A screwed box body, 260 mm high, needs an upright at each of its four vertical edges. It joins the lower corner block to the upper one and carries the edges of two wall panels.

Datum: the body's outer vertical edge at mid-height. The blocks begin 85 mm above and below it, and their inside faces lie 7 mm in from both outer faces. Horizontal bars fill the blocks beyond 110 mm from mid-height. Each block has one countersunk M3 hole for the upright, 99.5 mm from mid-height and 14 mm from the edge; seen from outside, the lower one comes through the left-hand wall's side and the upper one through the right-hand wall's.

The panels are 2 mm thick, flush with the body, and start 8.3 mm from the edge. Each has an M3 screw at mid-height, 14 mm from the edge. The blocks' outer edge has a 5 mm radius, which should run on. Allow 100 N downward from the roof. Dry, sandy hall; 8 a year.

Both panels must lie flush, so I start from 20 mm square 6061 bar and mill a 2 mm rebate along two sides. What remains at the outer corner is an 8 mm bead, rounded to 5 mm, that carries on the blocks' edge and covers the panels' ends.

Each end is cut to a 13 mm square tenon that lies against the block's inside faces. The shoulders stop 0.2 mm short of the blocks, and the tips end 106 mm from mid-height, 4 mm clear of the horizontal bars. A blind M3 thread in each tenon takes the block's screw.

The load is small, so the middle 150 mm is hollowed to an angle with 5 mm legs. That saves weight and still leaves ten turns of M3 thread for each panel screw. Extruded angle would be lighter work, but it has no solid ends for the tenons.

The model, in FreeCAD:

```python
"""Post."""

import FreeCAD as App
import Part
from FreeCAD import Vector

PITCH = {3: 0.5, 4: 0.7, 5: 0.8, 6: 1, 8: 1.25}
CORE = {3: 2.5, 4: 3.3, 5: 4.2, 6: 5, 8: 6.8}


def drill_depth(m, thread):
    """Depth of the core hole under a blind thread."""
    return thread + 3 * PITCH[m]


BODY_H = 260
SHEET = 2
BEAD, BEAD_R, BAR_LEG, BAR_WALL, SCREW_LINE = 8, 5, 20, 7, 14
BAR_SECTION = [(0, 0), (BEAD, 0), (BEAD, SHEET), (BAR_LEG, SHEET), (BAR_LEG, BAR_LEG), (SHEET, BAR_LEG), (SHEET, BEAD), (0, BEAD)]
CORNER = 45
TENON_END, TENON_SCREW, BAR_PLAY, BAR_LAND, BAR_HOLLOW_R = 24, 30.5, 0.2, 10, 6.5
POST = (BODY_H - 2 * CORNER, (0,), (0,))
THREAD_DEPTH = {3: 8, 4: 10, 5: 10, 6: 14, 8: 20}  # blind threads


def holes(part, axis, at, points, d, depth):
    """Holes along +axis from the face at the given height, with the two other coordinates in the order x, y, z."""
    for u, v in points:
        if axis == "x":
            spot, way = Vector(at, u, v), Vector(1, 0, 0)
        else:
            spot, way = Vector(u, at, v), Vector(0, 1, 0)
        part = part.cut(Part.makeCylinder(d / 2, depth, spot, way))
    return part


def tapped(part, axis, at, points, m):
    """Blind threads, with the core hole under them."""
    thread = THREAD_DEPTH[m]
    part = holes(part, axis, at, points, m, thread)
    return holes(part, axis, at, points, CORE[m], drill_depth(m, thread))


def bar_ends(span):
    """From an edge bar's middle to its shoulders, to its tenon screws and to its tips."""
    return span / 2 - BAR_PLAY, span / 2 + CORNER - TENON_SCREW, span / 2 + CORNER - TENON_END


def bar_hollow(span):
    length = span - 2 * BAR_LAND
    box = Part.makeBox(BAR_LEG + BAR_HOLLOW_R + 1 - BAR_WALL, BAR_LEG, length, Vector(BAR_WALL, BAR_WALL, -length / 2))
    corners = [e for e in box.Edges if e.BoundBox.YLength > BAR_LEG / 2]
    return box.makeFillet(BAR_HOLLOW_R, corners)


def edge_bar(span, wall_stations, lid_stations):
    """A square bar along z, rebated and hollowed to an angle; the two wall panels lie on its faces x = SHEET and y = SHEET."""
    shoulder, screw, tip = bar_ends(span)
    section = Part.makePolygon([Vector(x, y, -shoulder) for x, y in BAR_SECTION + BAR_SECTION[:1]])
    bar = Part.Face(section).extrude(Vector(0, 0, 2 * shoulder))
    outer = [e for e in bar.Edges if abs(e.CenterOfMass.x) < 1e-4 and abs(e.CenterOfMass.y) < 1e-4]
    bar = bar.makeFillet(BEAD_R, outer)

    side = BAR_LEG - BAR_WALL
    tenons = Part.makeBox(side, side, 2 * tip, Vector(BAR_WALL, BAR_WALL, -tip))
    part = bar.fuse(tenons).removeSplitter()
    part = part.cut(bar_hollow(span))

    for axis, stations, way in (("x", wall_stations, -1), ("y", lid_stations, 1)):
        part = holes(part, axis, SHEET, [(SCREW_LINE, z) for z in stations], 3, BAR_WALL - SHEET)
        part = tapped(part, axis, BAR_WALL, [(SCREW_LINE, way * screw)], 3)
    return part.removeSplitter()


result = edge_bar(*POST)
Part.show(result)
```
